A hand micrometer is held by its steel bow, and this guard keeps the hand's warmth out of the bow's front half; a mirror-image guard covers the back and meets it at the mid-plane. Measured from the anvil's face (x, toward the spindle), the spindle axis (y) and the bow's mid-plane (z), the bow's front face lies at z = 3.25 mm, its inner edges at y = -24.3 and x = -3.6, its bottom at y = -47.5, and its heel is a 22 mm radius about (4, -25.5); a case wall stands at x = 33.3, and a 2 mm radius blends the bow into it. The bow is forged, so its outline varies by a few tenths, and it has a 14 mm hole at (-6.5, -31.5) and a 14 mm wide slot with end centres at (8.5, -36) and (24, -36). Keep the inner edge free for work, stay below y = -15 and within z = 8, and expect coolant splashes; 20,000 are needed a year.

The guard has to insulate, locate itself on a rough forging and leave the throat clear. ABS conducts heat poorly, and at 20,000 a year an injection mould pays.

The wall over the bow's face is 2.5 mm thick. A skirt of about 2 mm wraps the outer edge, with 0.5 mm of room for the forging's variation. The skirt stops 0.3 mm short of the mid-plane, so that the two guards don't hold each other off the bow. The bow's faces are forged too: a setback of 0.1 mm would leave only 0.2 mm between the guards, and on a bow 0.3 mm thin the skirts would meet first. With 0.3 mm there is 0.6 mm between them, which allows for a bow up to 0.6 mm thin.

Three round pegs, about 13.7 mm across and 2.5 mm deep, enter the hole and the two ends of the slot. They locate the guard, and adhesive holds it. The pegs are hollow with walls of about 1.2 mm, since solid ones would leave sink marks outside.

The inner edge stays 2.2 mm back from the bow's edge, so work touches steel and not plastic. The guard ends at y = -19 and about 0.5 mm from the case. Outer walls have 1° of draft and rounded edges.

The model, in FreeCAD:

```python
"""Front guard."""

from math import radians, sin, sqrt, tan

import FreeCAD as App
import Part
from FreeCAD import Vector

FORGE_R = 2
FORGE_STOCK = 1
ARM_X, ARM_W, ARM_TOP, ARM_SLOPE = -3.6, 6.8, 3.5, 16.5
BOW_T, BOW_R, BOW_BOTTOM, THROAT, THROAT_R = 6.5, 22, -47.5, 24.3, 7.5  # thickness, and outline under the guards
CASE_X = 33.3
PEGS, PEG_D, PEG_L = [(-6.5, -31.5), (8.5, -36), (24, -36)], 14, 2.5  # a lightening hole and slot take the guards' pegs
GUARD_T, GUARD_R, GUARD_HEEL, GUARD_TOP, GUARD_END, GUARD_MARGIN, GUARD_GAP = 11.5, 24.2, (3.8, -26), -19, 32.8, 2.2, 0.3  # the gap, up to the mid-plane, allows for a bow forged thin
GUARD_PLAY = 0.5  # round the forged bow


def bow_outline(grown=0):
    face_x, back_x = ARM_X + FORGE_STOCK + grown, ARM_X - ARM_W - grown
    heel_x = back_x - (ARM_TOP - BOW_BOTTOM) * tan(radians(ARM_SLOPE))
    corners = [((face_x, ARM_TOP), FORGE_R + 0.4), ((back_x, ARM_TOP), FORGE_R + 0.4), ((heel_x, BOW_BOTTOM - grown), BOW_R + grown), ((CASE_X + 8, BOW_BOTTOM - grown), 0),
               ((CASE_X + 8, -12), 0), ((CASE_X + 1, -12), 0), ((CASE_X + 1, -THROAT), THROAT_R + 1), ((face_x, -THROAT), THROAT_R)]
    return rounded(corners)


def rounded(corners):
    """A polygon from (corner, radius) pairs."""
    points = [Vector(x, y, 0) for (x, y), _ in corners]
    turns = []
    for i, (_, r) in enumerate(corners):
        corner = points[i]
        back = (points[i - 1] - corner).normalize()
        ahead = (points[(i + 1) % len(points)] - corner).normalize()
        half = back.getAngle(ahead) / 2
        centre = corner + (back + ahead).normalize() * (r / sin(half))
        reach = r / tan(half)
        turns.append((centre, corner + back * reach, corner + ahead * reach))
    return joined(turns)


def joined(turns):
    """A closed wire of (centre, start, end) arcs with lines between them."""
    edges = []
    last = turns[-1][2]
    for centre, start, end in turns:
        if not last.isEqual(start, 1e-6):
            edges.append(Part.LineSegment(last, start).toShape())
        if not start.isEqual(end, 1e-6):
            middle = (start - centre + end - centre).normalize() * (start - centre).Length
            edges.append(Part.Arc(start, centre + middle, end).toShape())
        last = end
    return Part.Wire(edges)


def tapered(outline, height, taper, top_r):
    """The outline raised with a draft, its top edges rounded."""
    inset = Part.Face(outline).makeOffset2D(-height * tan(radians(taper))).Wires[0]
    inset = inset.translated(Vector(0, 0, height))
    solid = Part.makeLoft([outline, inset], True, True)
    top = [e for e in solid.Edges if all(v.Z > height - 1e-4 for v in e.Vertexes)]
    return solid.makeFillet(top_r, top)


def bow_room():
    room = tapered(bow_outline(GUARD_PLAY), BOW_T / 2, 2, 1)
    ends = []
    for x, more in (GUARD_END - 2, -0.1), (GUARD_END + 0.5, 1.1):  # clears the blend into the case
        points = [(BOW_BOTTOM - more, 0), (-THROAT, 0), (-THROAT, BOW_T / 2 + more), (BOW_BOTTOM - more + 0.2, BOW_T / 2 + more)]
        ends.append(Part.makePolygon([Vector(x, y, z) for y, z in points + points[:1]]))
    return room.fuse(Part.makeLoft(ends, True))


def guard_outline():
    heel = Vector(*GUARD_HEEL, 0)
    throat_r = THROAT_R + GUARD_MARGIN
    throat = Vector(ARM_X - GUARD_MARGIN + throat_r, -THROAT - GUARD_MARGIN + throat_r, 0)
    low_y, high_y = heel.y - GUARD_R, throat.y - throat_r
    top_r, end_r = 1.5, 1

    # centres of the two roundings at the top, and where they meet the big arcs
    tip_y = GUARD_TOP - top_r
    back_tip = Vector(heel.x - sqrt((GUARD_R - top_r) ** 2 - (tip_y - heel.y) ** 2), tip_y, 0)
    face_tip = Vector(throat.x - sqrt((throat_r + top_r) ** 2 - (tip_y - throat.y) ** 2), tip_y, 0)
    back_start = heel + (back_tip - heel) * (GUARD_R / (GUARD_R - top_r))
    throat_end = throat + (face_tip - throat) * (throat_r / (throat_r + top_r))

    end_x = GUARD_END - end_r
    return joined([
        (heel, back_start, Vector(heel.x, low_y, 0)),
        (Vector(end_x, low_y + end_r, 0), Vector(end_x, low_y, 0), Vector(GUARD_END, low_y + end_r, 0)),
        (Vector(end_x, high_y - end_r, 0), Vector(GUARD_END, high_y - end_r, 0), Vector(end_x, high_y, 0)),
        (throat, Vector(throat.x, high_y, 0), throat_end),
        (face_tip, throat_end, Vector(face_tip.x, GUARD_TOP, 0)),
        (back_tip, Vector(back_tip.x, GUARD_TOP, 0), back_start),
    ])


def make_front_guard():
    guard = tapered(guard_outline(), GUARD_T / 2 - GUARD_GAP, 1, 0.8)
    guard = guard.translated(Vector(0, 0, GUARD_GAP)).cut(bow_room())
    peg = Part.makeCone(PEG_D / 2 - 0.2, PEG_D / 2 - 0.15, PEG_L).cut(
        Part.makeCone(PEG_D / 2 - 1.4, PEG_D / 2 - 1.45, PEG_L)
    )
    pegs = [peg.translated(Vector(x, y, BOW_T / 2 - PEG_L)) for x, y in PEGS]
    return guard.multiFuse(pegs).removeSplitter()


result = make_front_guard()
Part.show(result)
```
